- Holds a round circuit board in a metal housing, insulated from it, and lets the wires come up from below.
- Datum: the tops of three cast posts, z = 0, on the housing's axis.
- Posts: 10 mm across, on a 35 mm radius at 0°, 120° and 240°, each with an M3 thread.
- Board: 86 mm across, 1.6 mm thick, with 3.2 mm holes over the posts and a central slot of 26 x 8 mm for the harness. M3 x 16 screws come from above, each with a wave washer under its head.
- Solder joints need at least 3 mm of free space under the board.
- Housing wall: 100 mm across up to z = 20 mm; a rib at 180° comes in to 47 mm from the axis.
- The board gives off about 1.5 W; the surroundings reach 60 °C. The material must not feed a fire.
- Lifted out from above for service. 1,500 a year.

An insulating tray holds the board and shields its underside and edge, in one piece. It is moulded in flame-retardant PBT with 30% glass, which stays stiff in a warm housing.

The tray is 92 mm across at its foot and 13 mm high, with a 2 mm floor and wall. Three bosses stand on the post positions and lift the board to z = 7 mm, 5 mm clear of the floor. Their 3.4 mm holes pass the M3 screws, so each screw clamps board and tray to its post, and its wave washer keeps up the pressure as the plastic creeps. Screws and washers are metal and joined to the housing through the posts, so the board's copper must keep clear of them. The rim stands 4.4 mm above the board's upper face and keeps its edge off the metal.

A 30 mm hole in the floor clears the board's 26 mm slot, so the harness rises straight through.

Walls, bosses and screw holes have 1° of draft, and nothing undercuts the pull, so a plain two-part mould suffices. Radii of 3 mm outside and 1 mm inside keep the wall even round the corner.

CAD program (build123d, mm):

```python
"""Carrier."""

from math import cos, radians, sin, tan
from build123d import *

CUT = Mode.SUBTRACT
POST_CIRCLE_R = 35
CARRIER_R, CARRIER_H, CARRIER_WALL, CARRIER_HOLE_D, DRAFT = 46, 13, 2, 30, 1
BOSS_D, BOSS_H, BOSS_HOLE = 7, 7, 3.4
POSTS = [(POST_CIRCLE_R * cos(radians(a)), POST_CIRCLE_R * sin(radians(a))) for a in (0, 120, 240)]


def turned(*section, on=Plane.XY, mode=Mode.ADD):
    """Revolves a half section of (radius, height) about the normal of a plane."""
    with BuildSketch(Plane(on.origin, on.x_dir, -on.y_dir)) as half:
        Polygon(*section, align=None)
    revolve(half.sketch, Axis(on.origin, on.z_dir), mode=mode)


lean, inner = tan(radians(DRAFT)), CARRIER_R - CARRIER_WALL
with BuildPart() as carrier:
    turned((0, 0), (CARRIER_R, 0), (CARRIER_R + CARRIER_H * lean, CARRIER_H), (inner + CARRIER_H * lean, CARRIER_H),
           (inner + CARRIER_WALL * lean, CARRIER_WALL), (0, CARRIER_WALL))
    for z, r in ((0, 1.5 * CARRIER_WALL), (CARRIER_WALL, CARRIER_WALL / 2)):
        fillet(carrier.edges().filter_by(GeomType.CIRCLE).filter_by_position(Axis.Z, z, z), r)
    for x, y in POSTS:
        turned((0, 0), (BOSS_D / 2 + BOSS_H * lean, 0), (BOSS_D / 2, BOSS_H), (0, BOSS_H), on=Plane((x, y, 0)))
        turned((0, 0), (BOSS_HOLE / 2, 0), (BOSS_HOLE / 2 + BOSS_H * lean, BOSS_H), (0, BOSS_H), on=Plane((x, y, 0)), mode=CUT)
    Hole(CARRIER_HOLE_D / 2)

result = carrier.part
```
